Two of these grip the bit in a brace's chuck, opposite each other. Distances are from the spindle's axis, and forward from a plane 0.3 mm in front of its tang socket.

- Spindle: a slot 8.2 mm wide. Its floor has two ramps that rise outward at 35 degrees from a point on the axis 1.4 mm behind the plane. Its tang socket is 5.5 mm square, with two corners toward the jaws, and stops a tang with its large end 27 mm forward.
- Closing cone: 22 degrees to the axis, 16 mm throat, pushed back over the front ends with about 4 kN.
- Bits: square tangs, 9.5 mm across flats at the large end, tapering 0.146 mm per mm, with 9.5 mm shanks; round shanks of 3 to 10 mm, 25 mm or longer. A tang must not pull out at 200 N.
- Opening spring: 1 mm wire. Closed, each leg runs forward 4.5 mm from the axis to 19 mm, where its end turns outward to 7.5 mm.
- Torque: 30 N m, shared with the socket.
- Make 8,000 a year.

Steel bits and a hard cone both press on this part, so it is C45, forged near to shape, machined, hardened to 48 HRC and ground on its flanks. It is 8 mm thick in the 8.2 mm slot, whose walls take the torque.

The heel slopes at 35 degrees to match the ramps, which close and centre it. The nose slopes at 25 degrees, with a 10 mm blend behind it. With the jaws shut, the 22 degree cone touches that rounded blend, so the jaw can rock to lie on a taper.

A V-groove takes a corner of the tang. It deepens toward the front, and a conical notch 25 mm from the heel gives a shoulder in front of the tang's large end: opened on a tang, the jaw has slid about 3 mm forward on the ramps, so the shoulder stands at 28 mm and the large end at 27 mm. Round shanks lie on a shallower V, left standing as a land at each end. A channel 1.5 mm wide and 6 mm deep gives the spring's leg room to flex, and a hole at 19 mm takes its hook.

CAD program (FreeCAD, mm):

```python
"""Jaw."""

import math
import FreeCAD as App
import Part
from FreeCAD import Vector

JAW_L = 35
JAW_T = 8
TIP_D = 4.6
JAW_D = 18.6
NOSE_ANGLE = 25
TIP_BLEND = 0.5
NOSE_BLEND, HEEL_FLAT, HEEL_ANGLE = 10, 2, 35
VEE = 1.5  # for round shanks of 2.2 to 12.7, which lie on a land at each end
HEEL_VEE, TANG_VEE, TANG_SHOULDER, TANG_AT = 0.85, 2.1, 2.2, 25
WIRE_IN = 19
HOOK = 7.5
CHANNEL_W, CHANNEL_DEPTH = 1.5, 6  # room for the leg to flex
HEEL_SLOPE = math.tan(math.radians(HEEL_ANGLE))
NOSE_FROM = JAW_L - (JAW_D - TIP_D) / 2 / math.tan(math.radians(NOSE_ANGLE))


def diamond(r, z):
    return Part.makePolygon(
        [Vector(r, 0, z), Vector(0, r, z), Vector(-r, 0, z), Vector(0, -r, z), Vector(r, 0, z)]
    )


# half the angle that each blend turns through
nose = math.radians(NOSE_ANGLE)
tip_half = math.radians(90 - NOSE_ANGLE) / 2
nose_half = nose / 2
tip_run = TIP_BLEND * math.tan(tip_half)
nose_run = NOSE_BLEND * math.tan(nose_half)
down = Vector(math.sin(nose), 0, -math.cos(nose))

tip = Vector(TIP_D / 2, 0, JAW_L)
tip_center = Vector(TIP_D / 2 - tip_run, 0, JAW_L - TIP_BLEND)
tip_start = Vector(TIP_D / 2 - tip_run, 0, JAW_L)
tip_mid = tip_center + Vector(math.sin(tip_half), 0, math.cos(tip_half)) * TIP_BLEND
tip_end = tip + down * tip_run

shoulder_corner = Vector(JAW_D / 2, 0, NOSE_FROM)
nose_center = Vector(JAW_D / 2 - NOSE_BLEND, 0, NOSE_FROM - nose_run)
nose_start = shoulder_corner - down * nose_run
nose_mid = nose_center + Vector(math.cos(nose_half), 0, math.sin(nose_half)) * NOSE_BLEND
nose_end = Vector(JAW_D / 2, 0, NOSE_FROM - nose_run)

top = Vector(0, 0, JAW_L)
bottom = Vector(0, 0, 0)
rim = Vector(JAW_D / 2, 0, 0)

jaw_out = Part.Face(Part.Wire([
    Part.LineSegment(top, tip_start).toShape(),
    Part.Arc(tip_start, tip_mid, tip_end).toShape(),
    Part.LineSegment(tip_end, nose_start).toShape(),
    Part.Arc(nose_start, nose_mid, nose_end).toShape(),
    Part.LineSegment(nose_end, rim).toShape(),
    Part.LineSegment(rim, bottom).toShape(),
    Part.LineSegment(bottom, top).toShape(),
]))

side = Part.Face(Part.makePolygon([
    Vector(0, -JAW_T / 2, 0),
    Vector(HEEL_FLAT, -JAW_T / 2, 0),
    Vector(JAW_D, -JAW_T / 2, (JAW_D - HEEL_FLAT) * HEEL_SLOPE),
    Vector(JAW_D, -JAW_T / 2, 2 * JAW_L),
    Vector(0, -JAW_T / 2, 2 * JAW_L),
    Vector(0, -JAW_T / 2, 0),
])).extrude(Vector(0, JAW_T, 0))

vee = Part.Face(diamond(VEE, 0)).extrude(Vector(0, 0, JAW_L))

tang_vee = Part.makeLoft([diamond(HEEL_VEE, 0), diamond(TANG_VEE, TANG_AT)], True)

# the shoulder that keeps a tang from pulling out
shoulder = Part.makeCone(TANG_SHOULDER, 0, TANG_SHOULDER, Vector(0, 0, TANG_AT), Vector(1, 0, 0))

half_w = CHANNEL_W / 2
channel = Part.Face(Part.Wire([
    Part.LineSegment(Vector(0, -half_w, 0), Vector(0, -half_w, WIRE_IN)).toShape(),
    Part.Arc(
        Vector(0, -half_w, WIRE_IN), Vector(0, 0, WIRE_IN + half_w), Vector(0, half_w, WIRE_IN)
    ).toShape(),
    Part.LineSegment(Vector(0, half_w, WIRE_IN), Vector(0, half_w, 0)).toShape(),
    Part.LineSegment(Vector(0, half_w, 0), Vector(0, -half_w, 0)).toShape(),
])).extrude(Vector(CHANNEL_DEPTH, 0, 0))
hook = Part.makeCylinder(
    CHANNEL_W / 2, HOOK - CHANNEL_DEPTH, Vector(CHANNEL_DEPTH, 0, WIRE_IN), Vector(1, 0, 0)
)

jaw = jaw_out.revolve(Vector(0, 0, 0), Vector(0, 0, 1), 360)
jaw.rotate(Vector(0, 0, 0), Vector(0, 0, 1), 180)
jaw = jaw.common(side)
for tool in (vee, tang_vee, shoulder, channel, hook):
    jaw = jaw.cut(tool)

result = jaw
Part.show(result)
```
